- Centres a loader's coupler plate on an attachment from the right, and ties the plates above and below the pocket together.
- Datum: the pocket's lower right corner on the mounting face. x is outward, y to the rear, z up along the face.
- The coupler plate fills the pocket from x 0 inward, 419 mm high at the face.
- Below, a latch plate slopes 30° down to the rear from z 0. Above, a flange slopes 45° down to the rear from z 419. Both are welded to this part.
- At y 0 it is welded to two square tubes, whose rear faces cover z -56 to 44 and z 344 to 444.
- The loader may arrive 25 mm off centre and shove the part sideways.
- Outdoors. 500 a year.

One bent plate does both jobs. It is 10 mm S355, laser-cut with a single press-brake bend, then welded in and painted with the frame.

The flat part is 50 mm deep. Its ends are cut at 30° and 45°, so the latch plate and the flange lie on them, and the guide itself sets the pocket's height and both slopes in the welding fixture.

Behind the flat part a wing turns outward by 30°. The bend has a 15 mm inside radius and the wing runs on 50 mm beyond it. At its end the inner face stands 25 × (1 - cos 30°) + 50 × sin 30° = 28 mm outside the pocket, which takes in a loader 25 mm off centre. The wing's two outer corners are rounded to 20 mm, so the coupler does not catch on a point.

CAD program (CadQuery, mm):

```python
"""Right side guide."""

from math import cos, radians, sin, tan
import cadquery as cq

PLATE = 10
LAND = 10
POCKET_H = 419
FLANGE_DROOP = 45
LATCH_DROOP = 30
GUIDE_W, FLARE, FLARE_L, FLARE_R = 50, 30, 50, 15  # the guides' wings lead the coupler in


def guide_corners():
    """The guide's sloping ends set the pocket's height and the slopes of latch plate and flange."""
    foot, head = (GUIDE_W * tan(radians(droop)) for droop in (LATCH_DROOP, FLANGE_DROOP))
    return (0, 0), (GUIDE_W, -foot), (GUIDE_W, POCKET_H - head), (0, POCKET_H)


def bend_point(radius, angle):
    """Point on the wing's bend, seen from above."""
    a = radians(angle)
    return PLATE + FLARE_R - radius * cos(a), GUIDE_W + radius * sin(a)


corners = guide_corners()
wing_bottom, wing_top = corners[1][1], corners[2][1]
along_x, along_y = sin(radians(FLARE)), cos(radians(FLARE))

plate = cq.Workplane("YZ").polyline(corners).close().extrude(PLATE)

wing = (
    cq.Workplane("XY", origin=(0, 0, wing_bottom))
    .moveTo(0, GUIDE_W)
    .threePointArc(bend_point(FLARE_R + PLATE, FLARE / 2), bend_point(FLARE_R + PLATE, FLARE))
    .line(FLARE_L * along_x, FLARE_L * along_y)
    .line(PLATE * along_y, -PLATE * along_x)
    .lineTo(*bend_point(FLARE_R, FLARE))
    .threePointArc(bend_point(FLARE_R, FLARE / 2), (PLATE, GUIDE_W))
    .close()
    .extrude(wing_top - wing_bottom)
    .faces(">Y")
    .edges("not |Z")
    .fillet(2 * LAND)
)

result = plate.union(wing)
```
